Customers' fixtures, up to 5 kg with the work, bolt onto a table that rides on a robot's saddle, two to a machine and 300 a year. From the table's centre, with x along the travel, the saddle offers two walls 8 mm wide, centred at y = ±65 mm, with M4 threads at x = 0 and ±50 and 4 mm dowels, 3.3 mm proud, at (25, 65) and (-25, -65); a fixed roof passes between the walls, 2 mm below their tops. Fixtures use four M4 screws at (±50, ±20) or six M5 at x = ±16 and y = 0, ±21, they need a flat top with nothing standing up, and glue gets wiped off it daily.

The plate spans 130 mm from the middle of one wall to the other and must not sag onto the roof 2 mm below. In 6061, 130 mm long and 6 mm thick, it bends by about 0.014 mm under 50 N at its middle.

Six millimetres also gives the M4 and M5 fixture threads at least a diameter of depth, right through. A fixture screw may reach 8 mm below the top before it touches the roof, so screw length has to be watched.

The width of 146 mm covers both walls with 4 mm over. Six countersunk M4 screws leave the top flat. The dowel holes are blind, 3.6 mm deep from below, so no glue gets in; their 0.1 mm of play lets the plate be squared before it is tightened.

It is milled from below, then turned over, faced smooth so that it wipes clean, and countersunk. It stays uncoated.

The part in FreeCAD (millimetres):

```python
"""Table. Fixture plate with M4 and M5 threads."""

import FreeCAD as App
import Part
from FreeCAD import Vector

Z = Vector(0, 0, 1)
SIDES = (1, -1)


def grid(xs, ys, zs):
    """Every point with one of these x, y and z."""
    xs, ys, zs = ([v] if isinstance(v, (int, float)) else v for v in (xs, ys, zs))
    return [Vector(x, y, z) for x in xs for y in ys for z in zs]


def pm(half, middle=0):
    """The two places that lie half to either side of the middle."""
    return middle - half, middle + half


def moved(points, by):
    return [p + by for p in points]


CLEARANCE = {3: 3.4, 4: 4.5, 5: 5.5, 6: 6.6, 8: 9.0}
COUNTERSINK = 2.24  # ISO 10642: head diameter over thread diameter
DOWEL_PLAY = 0.1  # a dowel is m6 in a reamed hole of one piece, and has this play in the other, where the joint is squared on assembly
TABLE_L, TABLE_W, TABLE_T, TABLE_UNDER = 130, 146, 6, 18.5
SADDLE_V = 69
SADDLE_WALL = 8
TABLE_SCREWS = grid((-50, 0, 50), pm(SADDLE_V - SADDLE_WALL / 2), TABLE_UNDER)
TABLE_DOWELS = [Vector(s * 25, s * (SADDLE_V - SADDLE_WALL / 2), TABLE_UNDER) for s in SIDES]
TABLE_M4, TABLE_M5 = grid(pm(50), pm(20), 0), grid(pm(16), (-21, 0, 21), 0)


def rods(d, points, way, length):
    """Cylinders that stand on the points and run that way."""
    return [Part.makeCylinder(d / 2, length, p, way) for p in points]


def holes(shape, d, points, face, depth):
    """Holes into the face that looks that way."""
    return shape.cut(rods(d, points, -face, depth))


def chamfered(shape, d, points, face, depth, across):
    """Holes whose mouths open at 90 degrees to this diameter."""
    shape = holes(shape, d, points, face, depth)
    return shape.cut([Part.makeCone(across / 2, d / 2 - 0.2, (across - d) / 2 + 0.2, p, -face) for p in points])


def countersunk(shape, m, points, face, depth):
    return chamfered(shape, CLEARANCE[m], points, face, depth, COUNTERSINK * m)


table = Part.makeBox(TABLE_L, TABLE_W, TABLE_T, Vector(-TABLE_L / 2, -TABLE_W / 2, 0))
corners = [e for e in table.Edges if abs(e.CenterOfMass.z - TABLE_T / 2) < 1e-3]
table = table.makeFillet(5, corners)
table = countersunk(table, 4, moved(TABLE_SCREWS, Z * (TABLE_T - TABLE_UNDER)), Z, TABLE_T)
table = holes(table, 4, TABLE_M4, -Z, TABLE_T)
table = holes(table, 5, TABLE_M5, -Z, TABLE_T)
table = holes(table, 4 + DOWEL_PLAY, moved(TABLE_DOWELS, Z * -TABLE_UNDER), -Z, 3.6)

result = table.removeSplitter()
Part.show(result)
```
